Fill the inner bay of a door leaf so that cargo stays in. The bay is a frame of 30 mm square steel tube with a clear opening 308 mm wide and 290 mm high.

What it has to do:
- stop anything thicker than 100 mm from passing;
- take its share of a 620 N push when the load slides on a slope;
- keep the frame from racking out of square when the leaf hangs open from one side;
- weigh well under a kilogram, since the leaf is swung by hand.

It is out in mud and rain, and hands will grip it. Four go on each vehicle, 400 a year. The frame's tubes have 1.5 mm walls.

A full sheet of 1.2 mm S235 would weigh 0.84 kg and brace the frame best. Much of it does little, so I cut a lattice and keep the paths that carry load.

An outer border 20.5 mm wide is welded to the tubes all round. Two bands run across at 45 degrees, about 74 and 77 mm wide, and act as diagonals when the leaf hangs open. Three openings between them remove about 40% of the area, which leaves 0.5 kg. The widest is a slanted slot of 88 mm, so nothing 100 mm thick gets through.

Laser cutting suits this, as the openings cost only cutting time. The 1.2 mm sheet is close enough to the tubes' 1.5 mm walls to weld evenly. Corners in the openings have a 3 mm radius. All their edges are brushed back by 0.25 mm, so that they don't cut hands and the powder coat holds on them.

The sheet is 307 by 289 mm, which leaves 0.5 mm to the tube on each side. At 308 by 290 mm, exactly the size of the opening, it wouldn't go into a frame that comes out slightly small. The weld bridges the gap.

The model, in build123d:

```python
"""Door panel."""

from functools import cache
from build123d import *

LIGHT_T = 1.2
EDGE_BREAK = 0.25  # cut edges that a hand meets are brushed off before they are coated
TUBE = 30
DOOR_GAP = 2
GATE_W = 370
DOOR_BOTTOM_Z = 568
DOOR_TOP_Z = 918
SLASH_BORDER = 19
PANEL_PLAY = 0.5  # between each outer edge and its tube; the weld bridges it


def outline(corners, plane=Plane.XY):
    """A sketch through corners (x, y) or (x, y, radius)."""
    with BuildSketch(plane) as sketch:
        Polygon(*[c[:2] for c in corners], align=None)
        for c in corners:
            if len(c) > 2 and c[2]:
                fillet(sketch.vertices().sort_by_distance((*c[:2], 0))[0], c[2])
    return sketch.sketch


def slashes(window, bands):
    """Lattice openings: what lies in the window between the 45 degree lines y - x = low and high."""
    openings = []
    for low, high in bands:
        corners = list(window)
        for sign, limit in ((1, low), (-1, high)):
            depth = [sign * (y - x - limit) for x, y in corners]
            kept = []
            for k, (p, d) in enumerate(zip(corners, depth)):
                q, e = corners[k - 1], depth[k - 1]
                if d * e < 0:
                    kept.append(tuple(u + (v - u) * e / (e - d) for u, v in zip(q, p)))
                if d >= 0:
                    kept.append(p)
            corners = kept
        openings.append(outline([(*p, 3) for p in corners]))
    return openings


def cut_edges(sheet, t):
    """The square edges along both skins of a sheet, without those of its round holes."""
    sides = {}
    for face in sheet.faces():
        for edge in face.edges():
            sides.setdefault(edge, []).append(face.normal_at(edge @ 0.5))
    return [edge for edge, normals in sides.items() if normals[0].dot(normals[-1]) < 0.5 and not edge.is_closed and abs(edge.length - t) > 0.001]


def lattice(corners, window, bands, more=()):
    with BuildPart() as part:
        with BuildSketch():
            add(outline(corners))
            add([*slashes(window, bands), *more], mode=Mode.SUBTRACT)
        extrude(amount=LIGHT_T / 2, both=True)
        chamfer(cut_edges(part, LIGHT_T), EDGE_BREAK)
    return part.part


def box_corners(w, h, border=0):
    return [(border, border), (w - border, border), (w - border, h - border), (border, h - border)]


GATE_AT = (DOOR_GAP + TUBE, DOOR_BOTTOM_Z + TUBE)


@cache
def make_door_panel():
    w, h = GATE_W - TUBE - GATE_AT[0], DOOR_TOP_Z - TUBE - GATE_AT[1]
    return lattice(box_corners(w, h, PANEL_PLAY), box_corners(w, h, SLASH_BORDER + 2), [(-400, -220), (-116, 9), (118, 400)])


result = make_door_panel()
```
